- Stiffens a guard bracket on the saddle of a drilling machine. The bracket is an upright cheek under a level flange.
- Datum: the corner where the cheek's outer face meets the flange's underside.
- The cheek is 10 mm thick and reaches at least 136 mm down from the datum. The flange is 12 mm thick and reaches 46 mm out.
- M12 bolts with 18 mm heads hold the flange from below, 24 mm out from the cheek. The nearest are at least 45 mm to either side of the rib's middle.
- Nothing may stand out beyond the flange.
- No steady load: it backs the cheek against knocks from rock.
- 480 a year, for welding.

A knock on the cheek's lower edge tries to fold it about the flange. The rib ties the two together, so it runs 136 mm down the cheek and across the flange's full 46 mm.

Bending is greatest at the flange and falls to nothing at the lower edge, so the depth follows it. The outer edge drops square for 25 mm, then slopes in to 8 mm at the bottom. The blunt end gives the weld something to hold, where a point would burn away.

I use 15 mm S355. It is thicker than both plates that it joins, and takes a fillet on each side. At that thickness it still leaves more than 25 mm to the nearest bolt head, enough for a socket.

It is a flat piece with five straight edges and no holes, laser-cut from plate.

CAD program (FreeCAD, mm):

```python
"""Bracket rib. x runs out from the cheek and y up. The brief's datum corner is at x = 0, y = 58."""

import FreeCAD as App
import Part
from FreeCAD import Vector

SKIN = 12
WEB = 15
SADDLE_W = 70
BRACKET_Y = (238, 294)
BRACKET_W = -78
BRACKET_T = 10

top, wide = SADDLE_W - SKIN, BRACKET_Y[1] - BRACKET_Y[0] - BRACKET_T
corners = [(0, top), (0, BRACKET_W), (8, BRACKET_W), (wide, top - 25), (wide, top)]
points = [Vector(x, y, -WEB / 2) for x, y in corners]
profile = Part.Face(Part.makePolygon(points + points[:1]))

result = profile.extrude(Vector(0, 0, WEB))
Part.show(result)
```
